- Base of a robot's swinging rear axle; 300 a year, indoors.
- Datum: middle of the wheel axis in plan; y forward. The plate's top lies 41 mm under that axis.
- Two motor mounts stand on it, with feet from x = ±169 to ±241 and 55 mm wide. They have 5.5 mm holes at x = ±188 and ±210, y = ±20, and seats for 4 mm dowels at (±199, ±15).
- A pivot block stands on it, 50 mm wide, from y = 52 to 96. It has M5 threads at (±18, 60) and (±18, 88), and dowel seats at (±18, 74).
- Rubber buffers, 25 mm across at their lower face, land on it at (±130, 85).
- A wear strip below has M3 threads at y = 4, x = 0, ±112 and ±160.
- Each wheel pushes up with 100 N, 300 N in bumps, at x = ±259.
- Tyres begin at x = ±236.5; their rims are hollow inside a 77 mm radius. The frame's floor begins at y = 104.

Both mounts must line up with each other and square to the pivot. The laser therefore cuts only the outline from 6 mm 6061-T6. One milling set-up then makes every hole from a single zero.

The worst section runs through the pivot block's holes, where 112 mm of plate remains. A bump gives 300 N × 241 mm = 72 N m, or about 107 MPa, well below yield. Six millimetres also gives the M5 mount screws a full thread without nuts.

The ends reach 4.5 mm into the hollow wheels. They are only 55 mm wide there, so their corners lie about 55 mm from the wheel's axis and clear the rim. Further in, the plate widens forward to y = 100, under the pivot block and the buffers, and leaves 4 mm to the floor plate. Dowels press into 3.98 mm holes.

CAD program (FreeCAD, mm):

```python
"""Axle plate."""

import FreeCAD as App
import Part
from FreeCAD import Vector

CLEAR = {3: 3.4, 4: 4.5, 5: 5.5, 6: 6.6}
DOWEL_PRESS = 3.98
PLATE_T = 6
PLATE_CORNER = 2
MOTOR_X = 169  # gearbox face
MOUNT_L = 72
MOUNT_W = 55
MOTOR_WALL, BEARING_WALL = 10, 22
MOUNT_MID = (MOTOR_WALL + MOUNT_L - BEARING_WALL) / 2
MOUNT_SCREWS = [(MOUNT_MID + x, y) for x in (-11, 11) for y in (-20, 20)]
MOUNT_DOWELS = [(MOUNT_MID, y) for y in (-15, 15)]
AXLE_PLATE_X, AXLE_PLATE_Y = 224, 100
SKID_Y = 4
SKID_SCREWS = (-160, -112, 0, 112, 160)
BLOCK_Y = 96
BLOCK_L = 44
BLOCK_SCREWS, BLOCK_DOWELS = ([(x, -BLOCK_L / 2 + y) for x in (-18, 18) for y in rows] for rows in ((-14, 14), (0,)))


def both_sides(points):
    return [(side * x, y) for side in (-1, 1) for x, y in points]


def symmetric(half):
    """The outline whose right half runs forward through these points."""
    return [*half, *[(-x, y) for x, y in reversed(half)]]


def moved(points, by):
    return [(x + by[0], y + by[1]) for x, y in points]


MOUNT_HOLES = both_sides([(MOTOR_X + x, y) for x, y in MOUNT_SCREWS])
DOWEL_HOLES = both_sides([(MOTOR_X + x, y) for x, y in MOUNT_DOWELS]) + moved(BLOCK_DOWELS, (0, BLOCK_Y))
BLOCK_HOLES = [(x, BLOCK_Y + y) for x, y in BLOCK_SCREWS]

end = MOTOR_X + MOUNT_L
plan = [Vector(x, y, 0) for x, y in symmetric([(end, -MOUNT_W / 2), (end, MOUNT_W / 2), (AXLE_PLATE_X, MOUNT_W / 2), (AXLE_PLATE_X, AXLE_PLATE_Y)])]
plate = Part.Face(Part.makePolygon(plan + plan[:1])).extrude(Vector(0, 0, PLATE_T))
corners = [e for e in plate.Edges if e.BoundBox.ZLength > PLATE_T / 2 and abs(e.CenterOfMass.x) < end - 1]
plate = plate.makeFillet(2 * PLATE_CORNER, corners)

holes = []
for diameter, places in ((5, MOUNT_HOLES), (DOWEL_PRESS, DOWEL_HOLES), (CLEAR[5], BLOCK_HOLES), (CLEAR[3], [(x, SKID_Y) for x in SKID_SCREWS])):
    for x, y in places:
        holes.append(Part.makeCylinder(diameter / 2, PLATE_T + 2, Vector(x, y, -1)))

result = plate.cut(holes)
Part.show(result)
```
